We need four of these a year, to hold up the thin beds on which a conveyor belt slides. Each stands on a wooden rail on one side only and reaches in between the belt's two runs. Take the belt's centre line and the rail's top as datums. The bed's underside is at 130.5 mm and is screwed down 30 mm either side of the centre line. The return run is 115 mm wide and its upper face is at 94.5 mm; nothing may touch it. The rail reaches from 22 to 94 mm out, but a rib covers it up to 40 mm. Wood screws come up through the rail at 54 and 80 mm. The worst load is 10 N of goods at the bed's far edge, 55 mm past the centre line. The machine is used indoors.

Reaching round the return run from one side calls for a C shape. It is routed from 18 mm plywood, whose crossed plies leave no weak grain direction in the throat. The thickness also gives the screws an edge to bite in.

The foot runs from 44 to 90 mm out, clear of the rib. The throat stands 8.5 mm outside the return run, and the arm passes more than 12 mm above it. Both throat corners have a 4 mm radius, which suits a router bit.

The arm reaches 45 mm past the centre line and tapers from about 24 mm deep near the root to 16 mm at the tip. The weakest place is the throat's upper corner, about 17.4 mm deep on the slant. With all 10 N at the bed's far edge it sees 10 × 125 / (18 × 17.4² / 6) = 1.4 MPa, so stiffness and room for screws set the size.

Pilot holes are 27 mm deep in the foot and 13 mm deep under the bed.

The model, in FreeCAD:

```python
"""Bed bracket. Its x runs out from the belt's centre line toward the rail, and its y up from the rail's top."""

import FreeCAD as App
import Part
from FreeCAD import Vector

FAR = Vector(0, 1, 0)
NEAR = Vector(0, -1, 0)
PILOT = {3: 2, 3.5: 2.5, 4: 2.8, 4.2: 3}
BOARD_T = 20
BASE_Z = 2 * BOARD_T
DECK = BASE_Z + BOARD_T
ROLLER_Z = 174.5
ROLLER_D = 40
BELT_T = 1.5
BELT_TOP = ROLLER_Z + ROLLER_D / 2 + BELT_T
PLY_T = 4
BED = (530, 110, PLY_T)
BED_Z = BELT_TOP - BELT_T - BED[2]
BED_SCREWS = [(x, y) for x in (-150, 150) for y in (-30, 30)]
BRACKET_T, BRACKET_H, BRACKET_R, BRACKET_SCREWS = 18, BED_Z - DECK, 4, (54, 80)
BRACKET_THROAT = [(66, BRACKET_H - 24), (66, 50)]  # clears the return run
BRACKET = [(44, 0), (90, 0), (90, BRACKET_H - 23), (62, BRACKET_H), (-45, BRACKET_H), (-45, BRACKET_H - 16), *BRACKET_THROAT, (44, 28)]  # distance out from the centre line, and height above the rail


def holes(shape, points, way, d, depth):
    """Drills into the face that looks that way."""
    return shape.cut([Part.makeCylinder(d / 2, depth, Vector(*p), way * -1) for p in points])


outline = Part.makePolygon([Vector(x, y, 0) for x, y in BRACKET + BRACKET[:1]])
part = Part.Face(outline).extrude(Vector(0, 0, BRACKET_T))
throat = [Vector(x, y, BRACKET_T / 2) for x, y in BRACKET_THROAT]
part = part.makeFillet(BRACKET_R, [e for e in part.Edges if any(e.CenterOfMass.distanceToPoint(p) < 0.01 for p in throat)])
part = holes(part, [(y, 0, BRACKET_T / 2) for y in BRACKET_SCREWS], NEAR, PILOT[4], 27)
part = holes(part, [(y, BRACKET_H, BRACKET_T / 2) for x, y in BED_SCREWS if x > 0], FAR, PILOT[3], 13)

result = part
Part.show(result)
```
